Design the fixed half of the joint that holds a removable probe in a gas pipe. Heights are from the top of the boss it is welded to.

- Boss: 316L, 26.5 mm outside, 21 mm bore.
- Probe: a 24 degree cone, 20.3 mm across at a height of 36 mm and 18.2 mm across 4.9 mm lower, with an O-ring in it. Below that, a 15 mm shank. Above, from 37 to 41 mm, a 24 mm collar with a slot 5.2 mm wide, open from 10.2 mm off the axis outward.
- Nut: M26 x 1.5. When tight its lower edge is at 27.5 mm.

The probe must seat at one heading only. Gas at 40 bar pushes it up with 1.2 kN. The nut is tightened to 40 Nm, and the boss weld must not take that torque. We build 3,000 a year.

It is turned from bar, so cone, bore and thread can share one axis, and is 316L like the boss it is welded to.

The mouth has the 24 degree cone, then 18.2 mm down to 7.5 mm deep, which clears the foot of the probe's cone. Below that the bore is 16 mm, leaving the shank 0.5 mm a side.

A lug 5 mm wide and 4 mm high stands on the rim to enter the collar's slot. At any other heading the collar rides on it, 3 mm too high, and the cone cannot seat.

The M26 thread ends in a relief 3 mm wide, so the nut never runs onto a half-cut thread. Below it a milled 27 mm hexagon, 9 mm high, takes a second spanner that holds the 40 Nm off the weld. A 20.5 mm spigot, 2 mm long, centres the body in the boss for welding.

CAD program (FreeCAD, mm):

```python
"""Union body."""

import FreeCAD as App
import Part
from FreeCAD import Vector
from math import cos, radians, sin, sqrt, tan

GROOVE_W = 3
BOSS_D = 26.5
UNION_AF, UNION_NECK, UNION_HEX, UNION_H, UNION_THREAD = 27, 14, 9, 36, 26
UNION_SPIGOT_D, UNION_SPIGOT_H, UNION_BORE, UNION_RELIEF_D = 20.5, 2, 16, 23.8
CONE_D, CONE_ANGLE, CONE_SOCKET_D, CONE_SOCKET_L = 20.3, 24, 18.2, 7.5  # ISO 8434-1 L18, bored through for the probe
CONE_L = (CONE_D - CONE_SOCKET_D) / 2 / tan(radians(CONE_ANGLE / 2))
COLLAR_D = 24
LUG_W = 5
LUG_H = 4
LUG_BORE = 21.4


def hexagon(flats, z0, z1):
    """A hexagon with its corners chamfered at 30 degrees."""
    r, height = flats / 2 - 0.25, z1 - z0
    wide = r + height / tan(radians(30))
    corner = flats / 2 / cos(radians(30))
    points = [Vector(corner * cos(radians(a)), corner * sin(radians(a)), z0) for a in range(0, 360, 60)]
    prism = Part.Face(Part.makePolygon(points + points[:1])).extrude(Vector(0, 0, height))
    prism = prism.common(Part.makeCone(r, wide, height, Vector(0, 0, z0)))
    return prism.common(Part.makeCone(wide, r, height, Vector(0, 0, z0)))


def lug(z):
    """A parallel-sided piece of a ring, as wide outside as the probe's collar, on the +x side."""
    outer, inner, y = COLLAR_D / 2, LUG_BORE / 2, LUG_W / 2
    x_outer, x_inner = sqrt(outer**2 - y**2), sqrt(inner**2 - y**2)
    a, b = Vector(x_inner, -y, z), Vector(x_outer, -y, z)
    c, d = Vector(x_outer, y, z), Vector(x_inner, y, z)
    outline = Part.Wire([
        Part.makeLine(a, b),
        Part.Arc(b, Vector(outer, 0, z), c).toShape(),
        Part.makeLine(c, d),
        Part.Arc(d, Vector(inner, 0, z), a).toShape(),
    ])
    return Part.Face(outline).extrude(Vector(0, 0, LUG_H))


top, r = UNION_NECK + UNION_HEX, UNION_THREAD / 2
thread_z = top + GROOVE_W

union = Part.makeCylinder(UNION_SPIGOT_D / 2, UNION_SPIGOT_H, Vector(0, 0, -UNION_SPIGOT_H))
union = union.multiFuse([
    Part.makeCylinder(BOSS_D / 2, UNION_NECK),
    hexagon(UNION_AF, UNION_NECK, top).rotated(Vector(0, 0, 0), Vector(0, 0, 1), 30),
    Part.makeCylinder(UNION_RELIEF_D / 2, GROOVE_W, Vector(0, 0, top)),
    Part.makeCylinder(r, UNION_H - 1 - thread_z, Vector(0, 0, thread_z)),
    Part.makeCone(r, r - 1, 1, Vector(0, 0, UNION_H - 1)),
    lug(UNION_H),
]).removeSplitter()

union = union.cut([
    Part.makeCylinder(UNION_BORE / 2, UNION_SPIGOT_H + UNION_H, Vector(0, 0, -UNION_SPIGOT_H)),
    Part.makeCylinder(CONE_SOCKET_D / 2, CONE_SOCKET_L, Vector(0, 0, UNION_H - CONE_SOCKET_L)),
    Part.makeCone(CONE_SOCKET_D / 2, CONE_D / 2, CONE_L, Vector(0, 0, UNION_H - CONE_L)),
])

result = union.removeSplitter()
Part.show(result)
```
